A servo measures its output angle with a potentiometer under the output gear. This small part links the two. Any slack in it shows as a position error, so there should be none.

- Gear side: a blind pocket, 4.6 mm diameter and 3 mm deep, open downward, with a round keyway of 1.5 mm diameter centred 2 mm off the axis.
- Sensor side: a 3 mm brass shaft with two flats, 1.6 mm apart, entering 2.7 mm from below.
- It is fitted in the gear first. The gear is then lowered by hand onto the shaft, and must lift off again for service.
- Load: the sensor's friction only, over 200 degrees of travel.
- No glue or screws; 50,000 a year.

Slack is the whole problem. A slot with 0.05 mm of play on each flat would let the shaft rock about 2.3 degrees each way, since the flats reach only 1.27 mm from the axis.

So the slot has that play for easy entry, and four small ribs take it out again. In the gear they stand 1.52 mm apart across the 1.6 mm flats, for each to be pressed in by 0.04 mm. At that bite hand force is enough, and the gear can still be lifted off.

That asks for a tough, springy plastic with low friction: acetal, moulded, with the slot formed by a blade on the core.

Toward the gear, the body is 0.08 mm over the pocket's diameter and holds by its press. A round key at 2 mm radius sets its angle and keeps it from creeping. The top edge has a 0.2 mm chamfer for pressing in.

That press also squeezes the slot, by about 0.07 mm. If the slot were moulded 1.7 mm wide with the ribs 1.52 mm apart, each rib would bite about 0.075 mm in the gear, nearly twice what is meant, and only about 0.015 mm of the entry play would be left on each flat. So the slot is moulded 1.77 mm wide and the ribs 1.59 mm apart, and they close to 1.7 and 1.52 mm in the gear. The slot's length closes about as much, and is moulded 3.17 mm, to close to 3.1 mm and keep its play round the 3 mm shaft.

CAD program (build123d, mm):

```python
"""Coupling. Passes the output's angle to the flats of the potentiometer's shaft."""

from build123d import *

CHAMFER = 0.2
COUPLING_D, COUPLING_H, COUPLING_PRESS, KEY_D, KEY_R = 4.6, 3, 0.08, 1.5, 2  # pressed into the gear's pocket, and keyed
SLOT_PLAY, CRUSH_R, CRUSH_X, CRUSH = 0.05, 0.25, 0.8, 0.04  # four ribs take the play out of the feedback
SLOT_SQUEEZE = 0.07  # the press into the gear closes the slot by so much, so it is moulded that much larger
POT_SHAFT_D = 3
POT_FLATS = 1.6
UP = (Align.CENTER, Align.CENTER, Align.MIN)


def shaft_slot():
    with BuildSketch() as slot:
        Circle((POT_SHAFT_D + SLOT_SQUEEZE) / 2 + SLOT_PLAY)
        Rectangle(COUPLING_D, POT_FLATS + SLOT_SQUEEZE + 2 * SLOT_PLAY, mode=Mode.INTERSECT)
        with GridLocations(2 * CRUSH_X, POT_FLATS + SLOT_SQUEEZE + 2 * (CRUSH_R - CRUSH), 2, 2):
            Circle(CRUSH_R, mode=Mode.SUBTRACT)
    return slot.sketch


with BuildPart() as coupling:
    Cylinder((COUPLING_D + COUPLING_PRESS) / 2, COUPLING_H, align=UP)
    chamfer(coupling.faces().sort_by(Axis.Z)[-1].edges(), CHAMFER)
    with Locations((0, KEY_R, 0)):
        Cylinder(KEY_D / 2, COUPLING_H - CHAMFER, align=UP)
    extrude(shaft_slot(), COUPLING_H, dir=(0, 0, 1), mode=Mode.SUBTRACT)

result = coupling.part
```
